One of two facing jaws in an air gripper, it swings from 1.5° past parallel to 90° open on a 7.97 mm pin. With the jaw parallel, measured from that pivot: the other jaw's pivot is 14 mm inward, and the two jaws must stop each other when closing; the finger's seat lies 3 mm outward and takes two M4 screws 8 mm apart. The drive pin, 5 mm across and 10 long, travels on a straight line 8.5 mm outward, from 9 mm ahead of the pivot to 8.5 mm behind, carried at mid-thickness by an arm 4 mm thick with a 4.2 mm end radius. It pushes with up to 118 N and should have most leverage at both ends of travel. Fully open, the jaw must land on a wall 13.5 mm behind the pivot and 17 to 21.5 mm outward. The plates above and below are 12 mm apart. Yearly need: 200, for greased running in some dust.

The drive pin slides and presses at once, so I choose O1, milled soft, hardened, then ground on both faces and in the bore. At 11.92 mm thick the jaw has 0.08 mm between the plates.

The drive slot is radial and set at 45°, forward and outward. That gives a lever of 17 mm at parallel and at 90°, and 8.5 mm halfway. It is 5.1 mm wide. A 4.4 mm fork at mid-thickness lets the arm in. It also cuts into the outer side of the pivot bore, which keeps a 3.76 mm land above and below, and slot and bore are only 1.75 mm apart.

The heel, 6.8 mm inward and 7.7 mm ahead of the pivot, meets its partner at 1.5° past parallel. The flat back at 13.5 mm meets the wall at 90°. The finger bar is 7.5 mm wide; the full torque of 118 × 17 = 2,010 N mm would bend it at 27 MPa at a screw hole.

The model, in FreeCAD:

```python
"""Wide jaw. The yoke's arm lies in its fork. Closing ends heel against heel, opening with its back on the body's wall."""

from math import acos, atan2, cos, radians, sin

import FreeCAD as App
import Part
from FreeCAD import Vector

M4 = 4
PIN_D = 5
LEAD = 0.3
ROOT_R = 0.5  # inside corners of the finger's seats and the fork's floor
GAP = 12
PIVOT_D = 8
JAW_T = GAP - 0.08
FINGER_W = 7.5
FINGER_HOLES = (4, 12)  # two M4 holes for the tooling, from the tip
WIDE_IN, WIDE_TIP, WIDE_SHOULDER, WIDE_LEDGE = 3, 38, 20, 0.5
WIDE_HEEL, WIDE_HUB_R, WIDE_BACK, WIDE_BACK_R = 7.7, 6.8, 13.5, 3.5
FORK_PLAY = 0.4
CLOSED = -1.5  # degrees past parallel
YOKE_ARM, SLOT_ANGLE, SLOT_PLAY, SLOT_OVERRUN = 8.5, -45, 0.1, 0.2  # from pivot to the pin's track; the slot's way with the jaws parallel
YOKE_T = 4
YOKE_R = 4.2


def chamfered_hole(d, top, bottom, lead=LEAD):
    """A through hole about z with a lead-in at both mouths, as a cutter."""
    r = d / 2
    low = Part.makeCone(r + lead, r, lead, Vector(0, 0, bottom))
    bore = Part.makeCylinder(r, top - bottom - 2 * lead, Vector(0, 0, bottom + lead))
    high = Part.makeCone(r, r + lead, lead, Vector(0, 0, top - lead))
    return bore.multiFuse([low, high])


def tangent(a, a_r, b, b_r):
    """Ends of the line that touches two circles, on the right of the way from a to b."""
    way = b - a
    turn = atan2(way.y, way.x) - acos((a_r - b_r) / way.Length)
    normal = Vector(cos(turn), sin(turn), 0)
    return a + normal * a_r, b + normal * b_r


def short_arc(centre, r, start, end):
    """The shorter arc about centre from start to end."""
    middle = centre + ((start - centre) + (end - centre)).normalize() * r
    return Part.Arc(start, middle, end).toShape()


def wide_jaw_outline():
    """The outline before the finger's seats are cut."""
    hub = Vector(0, 0, 0)
    corner = Vector(WIDE_BACK - WIDE_BACK_R, 0, 0)
    back = tangent(corner, WIDE_BACK_R, hub, WIDE_HUB_R)
    x = WIDE_IN - 1
    y = WIDE_HEEL + (WIDE_SHOULDER - WIDE_HEEL) * (x + WIDE_HUB_R) / (WIDE_HUB_R - WIDE_LEDGE)
    points = [
        Vector(-WIDE_HUB_R, 0, 0),
        Vector(-WIDE_HUB_R, -WIDE_HEEL, 0),
        Vector(x, -y, 0),
        Vector(x, -WIDE_TIP, 0),
        Vector(WIDE_BACK, -WIDE_TIP, 0),
        Vector(WIDE_BACK, 0, 0),
    ]
    edges = Part.makePolygon(points).Edges + [
        short_arc(corner, WIDE_BACK_R, points[-1], back[0]),
        Part.LineSegment(*back).toShape(),
        short_arc(hub, WIDE_HUB_R, back[1], points[0]),
    ]
    return Part.Face(Part.Wire(edges))


def finger_seat(x):
    """Cutter beside the finger, from x and below the shoulder."""
    seat = Part.makeBox(WIDE_TIP, WIDE_TIP, 2 * JAW_T, Vector(x, -WIDE_SHOULDER - WIDE_TIP, -JAW_T))
    return seat.makeFillet(ROOT_R, [e for e in seat.Edges if e.BoundBox.ZLength > JAW_T])


def jaw_blank(outline):
    """With its finger and pivot bore."""
    blank = outline.translated(Vector(0, 0, -JAW_T / 2)).extrude(Vector(0, 0, JAW_T))
    blank = blank.cut(finger_seat(WIDE_IN - WIDE_TIP))
    blank = blank.cut(finger_seat(WIDE_IN + FINGER_W))
    blank = blank.cut(chamfered_hole(PIVOT_D, JAW_T / 2, -JAW_T / 2))
    for back in FINGER_HOLES:
        blank = blank.cut(Part.makeCylinder(M4 / 2, FINGER_W, Vector(WIDE_IN, back - WIDE_TIP, 0), Vector(1, 0, 0)))
    return blank


SLOT_ENDS = [
    Vector(cos(radians(SLOT_ANGLE)), sin(radians(SLOT_ANGLE)), 0) * round(r, 1)
    for r in (YOKE_ARM - SLOT_OVERRUN, YOKE_ARM / cos(radians(SLOT_ANGLE + CLOSED)) + SLOT_OVERRUN)
]
WIDE_FORK_W = YOKE_T + FORK_PLAY
WIDE_FORK_FLOOR, WIDE_FORK_END = round(SLOT_ENDS[0].x - YOKE_R - FORK_PLAY, 1), round(SLOT_ENDS[1].y - YOKE_R - FORK_PLAY, 1)


def slot_face(a, b, width, normal):
    """A slot with round ends about a and b."""
    along = (b - a).normalize() * (width / 2)
    side = normal.cross(along)
    return Part.Face(Part.Wire([
        Part.LineSegment(a - side, b - side).toShape(),
        Part.Arc(b - side, b + along, b + side).toShape(),
        Part.LineSegment(b + side, a + side).toShape(),
        Part.Arc(a + side, a - along, a - side).toShape(),
    ]))


fork = slot_face(
    Vector(WIDE_FORK_FLOOR, WIDE_FORK_END, 0),
    Vector(WIDE_FORK_FLOOR, -WIDE_FORK_END, 0),
    WIDE_FORK_W,
    Vector(1, 0, 0),
).extrude(Vector(WIDE_BACK, 0, 0))
fork = fork.makeFillet(ROOT_R, [e for e in fork.Edges if e.CenterOfMass.x < WIDE_FORK_FLOOR + 0.01])

slot = slot_face(SLOT_ENDS[0], SLOT_ENDS[1], PIN_D + SLOT_PLAY, Vector(0, 0, 1))
slot = slot.translated(Vector(0, 0, -JAW_T)).extrude(Vector(0, 0, 2 * JAW_T))

jaw = jaw_blank(wide_jaw_outline()).cut(fork).cut(slot)

result = jaw.removeSplitter()
Part.show(result)
```
